- The pin on which a lifting boom turns on its mast. One end also holds a cradle for the hand control.
- Datum: mast centre, along the pin; right is positive.
- Boom cheeks: 10 mm plates from 50 to 60 mm on both sides, with 30 mm holes. The pin turns with them.
- Mast: two lined bushes, bore 30 mm, each 26 mm long, ending at 49.5 mm left and right.
- Keeper plate: lies on the right cheek's outer face, with a 13 mm hole on the pin's axis.
- Cradle: a sleeve of 20.1 mm bore, from −95 to −165 mm.
- The pin is fitted from the right.
- Loads: 13 kN across the bushes; a 300 N knock on the cradle.
- 75° of slow swing. Weather.
- 150 each year.

Bending is mild. Half the load, 6.5 kN, acts over about 18.5 mm between cheek and bush: 120 N·m on a 30 mm pin, or 45 MPa. The bushes see 6,500 / (30 × 26) = 8.3 MPa. Wear matters more, so I turn the pin from quenched and tempered 42CrMo4 bar, which is hard enough to run on the lining as it comes. Left bare it would rust in the weather, and rust wears the lining, so the turned pin is zinc-plated; the sizes below are over the zinc.

The running part is 29.94 mm, from −64 to 60 mm. It ends flush with the right cheek, where an M12 thread, 24 mm deep, takes the keeper's screw.

On the left the pin drops to 20 mm and runs on to −165 mm, the far end of the cradle's sleeve. Being thinner, this end goes through bushes and cheeks first without touching them. A knock at the cradle's middle gives 300 N × 66 mm = 20 N·m, or 25 MPa. Chamfers of 1 mm protect the lining.

The part in CadQuery (millimetres):

```python
"""Pivot pin. Its thin end carries the pendant's cradle."""

import cadquery as cq

PIVOT_D = 30
OUTER = (100, 3.6)
CHEEK_T = 10
PENDANT_X = -130
SLEEVE_L = 70
PITCH = {3: 0.5, 4: 0.7, 5: 0.8, 6: 1, 8: 1.25, 10: 1.5, 12: 1.75, 16: 2}
RUN = 0.06  # taken off a pin that runs in a bush


def half_section(*points):
    """Corners (radius, z), revolved about z."""
    return cq.Workplane("XZ").polyline(points).close().revolve(360, (0, 0), (0, 1))


def tapped(d, depth, top):
    """Blind thread down from z = top: the tap drill goes three pitches deeper and leaves its point."""
    core, floor = round(d - PITCH[d] + 0.01, 1) / 2, depth + 3 * PITCH[d]
    return half_section(
        (0, top),
        (d / 2, top),
        (d / 2, top - depth),
        (core, top - depth),
        (core, top - floor),
        (0, top - floor - 0.6 * core),
    )


CHEEK_X = OUTER[0] / 2 + CHEEK_T

r, tail = (PIVOT_D - RUN) / 2, PENDANT_X - SLEEVE_L / 2
piece = half_section(
    (0, tail),
    (9, tail),
    (10, tail + 1),
    (10, -CHEEK_X - 4),
    (r - 1, -CHEEK_X - 4),
    (r, -CHEEK_X - 3),
    (r, CHEEK_X),
    (0, CHEEK_X),
)
piece = piece.cut(tapped(12, 24, CHEEK_X))

result = piece
```
